This plate holds the motor that turns a robot arm on its foot. Datum: the motor's shaft (z, up) and mounting face (z = 0); x points toward the driven pulley, 87.5 away.

The motor hangs below: 2.9 kg, 80 square, pilot Ø70, four M5 screws on Ø90. Its Ø68 pulley begins at z = 7, and the belt at z = 9.5. At peak the belt drives with 120 N.

The base offers two lugs, beyond y = ±38 and above z = 11. Their rear faces lie at x = −43, with M5 threads at y = ±45, z = 17 and 29. Shims about 2 thick go on those faces to set the belt's tension.

Motor and plate must come out rearward, through a window 110 wide, and a teacher reaches the screws only from there. 200 a year.

The belt pulls the motor toward +x, so the plate hooks behind the lugs. Two ears rise at its rear edge and bear on the shims. The belt itself keeps them seated, thicker shims tighten it, and all four screws face the window.

The plate is 102 wide, 4 mm clear of the window on each side. It is 8 thick, which leaves 3 mm below the lugs and 1.5 mm below the belt, and gives the motor's M5 screws 8 mm of thread. The pilot bore runs through, so the pulley's flange fits inside it.

The ears are 12 wide, 10 thick and 26 high. The motor's 28 N acts 50 mm from their middle, and a belt pull of some 240 N acts 6 mm above their root: 2840 N mm over two sections of 200 mm³ is 7 MPa.

Plate and ears are milled from one block of 6061-T6, so the ears stay square to the motor's face without a joint.

The model, in build123d:

```python
"""Large motor plate. The belt runs toward +x, and draws the ears against their shims; their screws face the base's window."""

import math
from collections import namedtuple
from build123d import *

LEAD_IN = 0.5
G_EIGHTH = 9.728  # G1/8
PITCH = {3: 0.5, 4: 0.7, 5: 0.8, 6: 1, 8: 1.25, G_EIGHTH: 0.907, 10: 1.5, 12: 1.5, 32: 1.5}  # M12 and M32 are those of cable glands
TAP_DRILL = {3: 2.5, 4: 3.3, 5: 4.2, 6: 5, 8: 6.8, 10: 8.5, 12: 10.5, 32: 30.5}
CLEAR = {3: 3.4, 4: 4.5, 5: 5.5, 6: 6.6, 8: 9, 10: 11}
DRILL_POINT = 140
UP = (Align.CENTER, Align.CENTER, Align.MIN)
Motor = namedtuple("Motor", "watts torque rpm frame corner flange pilot pcd m shaft reach key length grams")
MOTOR_750 = Motor(750, 2.39, 6000, 80, 104, 8, 70, 90, 5, 19, 35, (6, 14), 129, 2900)
J1_PLATE, J1_EAR_FACE, J1_EAR = (102, 43, 8), 45, (10, 12, 26)  # width, reach toward J1, thickness; two ears stand on the window's side
J1_EAR_SCREWS = (17, 29)


def level(z, x=0, y=0, up=1):
    """A plane that looks up, or down."""
    return Plane((x, y, z), x_dir=(1, 0, 0), z_dir=(0, 0, up))


def end(x, z=0, out=1):
    """A plane that looks toward +x or -x, with its own y upward."""
    return Plane((x, 0, z), x_dir=(0, out, 0), z_dir=(out, 0, 0))


def polar(radius, angle):
    return radius * math.cos(math.radians(angle)), radius * math.sin(math.radians(angle))


def circle_of(pcd, count, start=0):
    return [polar(pcd / 2, start + 360 * k / count) for k in range(count)]


def outline(points):
    """A polygon; a third number rounds that corner, or chamfers it if it is negative."""
    with BuildSketch() as shape:
        Polygon(*[p[:2] for p in points], align=None)
        for x, y, size in (p for p in points if len(p) == 3):
            corner = shape.vertices().sort_by_distance((x, y, 0))[0]
            fillet(corner, size) if size > 0 else chamfer(corner, -size)
    return shape.sketch


def turn(profile, plane=Plane.XY, mode=Mode.ADD, arc=360):
    """Revolves a profile of (radius, height) about the normal of a plane."""
    section = Plane(plane.origin, x_dir=plane.x_dir, z_dir=-plane.y_dir)
    return revolve(section * outline(profile), Axis(plane.origin, plane.z_dir), arc, mode=mode)


def raise_from(plane, sketch, amount, taper=0, both=False, mode=Mode.ADD):
    return extrude(plane * sketch, amount, dir=plane.z_dir, taper=taper, both=both, mode=mode)


Holes = namedtuple("Holes", "kind plane points d depth through")


def plain(plane, points, d, depth):
    return Holes("drilled", plane, points, d, depth, True)


def clearance(plane, points, m, depth):
    return plain(plane, points, CLEAR[m], depth)


def tapped(plane, points, m, depth, through=False):
    return Holes("tapped", plane, points, m, depth, through)


def bored(plane, d, depth, through=False):
    """A seat, H7, with its lead-in."""
    return Holes("bored", plane, [(0, 0)], d, depth, through)


def core_drill(holes):
    """Diameter and full depth of the drill that goes before a tap or reamer."""
    if holes.kind == "tapped":
        return TAP_DRILL[holes.d], holes.depth + 3 * PITCH[holes.d]
    return round(holes.d - 0.2, 1), holes.depth + 1.5


def drill(*patterns):
    """Cuts patterns of holes into the part that is being built."""
    for holes in patterns:
        r = holes.d / 2
        profile = [(0, 0), (r + LEAD_IN, 0), (r, -LEAD_IN)] if holes.kind == "bored" else [(0, 0), (r, 0)]
        profile.append((r, -holes.depth))
        if holes.kind in ("tapped", "reamed") and not holes.through:
            d, depth = core_drill(holes)
            profile += [(d / 2, -holes.depth), (d / 2, -depth), (0, -depth - d / 2 / math.tan(math.radians(DRILL_POINT / 2)))]
        else:
            profile.append((0, -holes.depth))
        with BuildPart(mode=Mode.PRIVATE) as tool:
            turn(profile)
        add([holes.plane * Pos(*point) * tool.part for point in holes.points], mode=Mode.SUBTRACT)


J1_EAR_X = (J1_PLATE[0] - J1_EAR[1]) / 2
J1_EAR_POINTS = [(way * J1_EAR_X, z) for way in (1, -1) for z in J1_EAR_SCREWS]


def under(z):
    return level(z, up=-1)


def motor_seat(motor, thick):
    return {"pilot": bored(under(0), motor.pilot, thick, True), "motor": tapped(under(0), circle_of(motor.pcd, 4, 45), motor.m, thick, True)}


J1_PLATE_BACK = -J1_EAR_FACE - J1_EAR[0]
LARGE_PLATE_OUTLINE = [(x, way * J1_PLATE[0] / 2, *r) for x, way, *r in ((J1_PLATE_BACK, 1), (J1_PLATE_BACK, -1), (J1_PLATE[1], -1, 12), (J1_PLATE[1], 1, 12))]
LARGE_PLATE_HOLES = {**motor_seat(MOTOR_750, J1_PLATE[2]), "ears": clearance(end(J1_PLATE_BACK, out=-1), J1_EAR_POINTS, 5, J1_EAR[0])}

with BuildPart() as plate:
    raise_from(level(0), outline(LARGE_PLATE_OUTLINE), J1_PLATE[2])
    with Locations(*[(J1_PLATE_BACK + J1_EAR[0] / 2, way * J1_EAR_X, J1_PLATE[2]) for way in (1, -1)]):
        Box(*J1_EAR, align=UP)
    drill(*LARGE_PLATE_HOLES.values())

result = plate.part
```
